This plate is the roof of a small quadcopter's body and the deck to which its battery is strapped. Measured from the centreline (x) and aft from the midpoint between the rotor rows (y), M3 screws hold it to standoffs at (±12.5, -54), (±12.5, -3.3) and (±10.2, 42.7), and to the camera cage at (±14.5, -90). Two 20 mm straps wrap round it at about y -28 and 18. Battery and cargo weigh 0.6 kg, centred at y 18, and press with 30 N in hard turns; a 160 g camera mount shares the four front screws. Propellers leave 20 mm each side of the centreline. It flies outdoors, mass matters, and 10,000 are needed a year.

A flat deck with eight holes suits routed sheet, and phenolic laminate is light and cheap to cut. The load that counts is 30 N midway between standoffs 46 mm apart: 345 N mm. At the weakest row of windows about 15 mm of width remains, so 2 mm thickness gives 35 MPa, roughly a quarter of the sheet's strength.

The outline follows the straps. At the front strap the plate narrows to 30.4 mm over a 20.5 mm length, and the shoulders at each end keep the strap from creeping. The rear waist is about 28 mm wide and longer, so the strap can shift with the battery. The widest point, 38 mm, stays inside the propellers' limit. Fourteen windows take out weight, with 0.8 mm corner radii. A 0.3 mm chamfer on the outer edges, top and bottom, spares the straps.

The part in CadQuery (millimetres):

```python
"""Top plate."""

import cadquery as cq

TOP_T = 2
M3_CLEAR = 3.2
FRONT_POST, MID_POST, REAR_POST = (12.5, -54), (12.5, -3.3), (10.2, 42.7)
CHEEK_TOP_SCREW = (14.5, -90)
PLATE_CORNER = 1.1
PLATE_EDGE = 0.3
SHOULDER = [(17.4, -56.5), (17.4, -52.3), (19, -50.3)]
BROW = [(5, -89.5), (10.5, -93.9), (17.5, -93.9), (17.5, -73), (13.5, -68.4), (13.5, -61.5), *SHOULDER[:2]]
TOP_HALF = [*BROW, SHOULDER[2], (19, -43.5), (15.2, -38.5), (15.2, -18), (18.5, -14), (18.5, -3), (14, 2), (13.6, 38.5),
            (16.6, 41), (16.6, 46.7)]
TOP_FRONT_WINDOW = [(-5.5, -61), (5.5, -61), (5.5, -50), (3, -44), (-3, -44), (-5.5, -50)]
DECK_WINDOWS = [[(7.2, -39.9), (5, -38.2), (5, -35.8), (7.2, -34.5), (8.4, -35.4), (8.4, -39)],
                [(6.3, -18.7), (2.4, -17), (2.4, -14.5), (5.5, -13), (7.2, -14), (7.2, -18)],
                [(2.6, -9.4), (2.6, -1.8), (6.1, -3.7), (6.1, -7.7)],
                [(1.6, 4.8), (1.6, 11), (5.8, 15), (8, 14.8), (8, 12.3), (4.7, 8.7), (4.7, 4.8)],
                [(1.6, 16.2), (1.6, 22), (6, 26.3), (8, 26), (8, 22), (3, 16.7)],
                [(4.5, 29.4), (2, 32), (2, 37.2), (4, 37.2), (8, 33.5), (8, 29.4)]]
DECK_CENTRE_WINDOW = [(-4.5, -33), (-4.5, -22), (-1.3, -22), (-0.5, -25), (4.3, -25), (4.3, -31), (-0.5, -30.5), (-1.3, -33)]


def outline(points, thickness, radius):
    """A prism through the points with its corners rounded."""
    return cq.Workplane("XY").polyline(points).close().extrude(thickness).edges("|Z").fillet(radius)


def flipped(points):
    return [(-x, y) for x, y in reversed(points)]


def whole(half):
    return [*half, *flipped(half)]


def both(*places):
    return [(side * x, y) for x, y in places for side in (1, -1)]


def plate(points, thickness, corner, windows, holes, window_corner=0.8, edge=0):
    part = outline(points, thickness, corner)
    if edge:
        part = part.faces("|Z").edges().chamfer(edge)
    for window in windows:
        part = part.cut(outline(window, thickness, window_corner))
    for d, places in holes.items():
        part = part.faces(">Z").workplane(origin=(0, 0, thickness)).pushPoints(places).hole(d)
    return part


def deck_windows():
    return [DECK_CENTRE_WINDOW, *DECK_WINDOWS, *map(flipped, DECK_WINDOWS)]


holes = {M3_CLEAR: both(CHEEK_TOP_SCREW, FRONT_POST, MID_POST, REAR_POST)}

result = plate(whole(TOP_HALF), TOP_T, PLATE_CORNER, [TOP_FRONT_WINDOW, *deck_windows()], holes, edge=PLATE_EDGE)
```
